Two of these, left and right, tie together the tops of a robot's rack posts. Distances run backward from the first post's centreline.

Posts are 20 mm square, with M5 threads in their top ends, at 0, 185, 530 and 700 mm. A 2 mm deck lies on top and is screwed down through your part into the posts.

M5 fixings are also wanted:
- on the outer side at 210 and 510 mm, for a tank cradle that pulls outward with about 190 N at each over bumps;
- on the outer side at 132 and 568 mm, for braces;
- on top at 35, 485 and 668 mm, for equipment plates.

A flat end plate closes the rack at 710 mm. In front, a 20 mm high shelf arm butts against the first post just under your part, and its rear end tries to rise when the shelf is loaded. Mist and washdown; 100 a year.

Seven side and top fixings on two faces would mean seven tapped holes. A slotted 20 x 20 profile takes M5 nuts anywhere along its length, so only the four post holes are drilled. The profile is bought anodised in 6063, sawn to length, and matches the posts' width.

Each post hole is 5.5 mm and goes straight through, so one screw clamps deck, rail and post together.

The rail is 740 mm long. At the back it ends at 710 mm, flush with the last post, so the end plate lies flat. In front it runs 30 mm past the first post's centreline. That covers the last 20 mm of the shelf arm, whose rear end then bears up against the rail.

The cradle's screws sit 25 and 20 mm from the nearest posts, so their pull hardly bends the rail.

The model, in CadQuery:

```python
"""Top rail. x points backward, and the first post's centreline is at x = -350; z = 0 is the rail's mid-height."""

import cadquery as cq

BAR, SLOT, CORE = 20, (6.2, 1.8, 11, 6.1), 4.2  # 20 x 20 profile; slot: mouth, lip, room, depth
POSTS_X = (-350, -165, 180, 350)
TOP_RAIL_X = (-380, 360)
CLEAR = {3: 3.4, 4: 4.5, 5: 5.5, 6: 6.6, 8: 9, 10: 11}


def both_sides(half):
    """A half outline and its image across the first axis."""
    return [*half, *[(x, -y) for x, y in reversed(half)]]


def profile_outline():
    mouth, lip, room, depth = SLOT
    h = BAR / 2
    side = both_sides(
        [(h, -h + 1), (h, -mouth / 2), (h - lip, -mouth / 2), (h - lip, -room / 2), (h - 3.4, -room / 2), (h - depth, -2.8)]
    )
    points = []
    for _ in range(4):
        points += side
        side = [(-y, x) for x, y in side]
    return points


span = TOP_RAIL_X
holes = POSTS_X
length = span[1] - span[0]

rail = cq.Workplane("YZ", origin=(span[0], 0, 0)).polyline(profile_outline()).close().extrude(length)
core = cq.Workplane("YZ", origin=(span[0], 0, 0)).circle(CORE / 2).extrude(length)
bolts = (
    cq.Workplane("XY")
    .pushPoints([(x, 0) for x in holes])
    .circle(CLEAR[5] / 2)
    .extrude(BAR / 2, both=True)
)

result = rail.cut(core).cut(bolts)
```
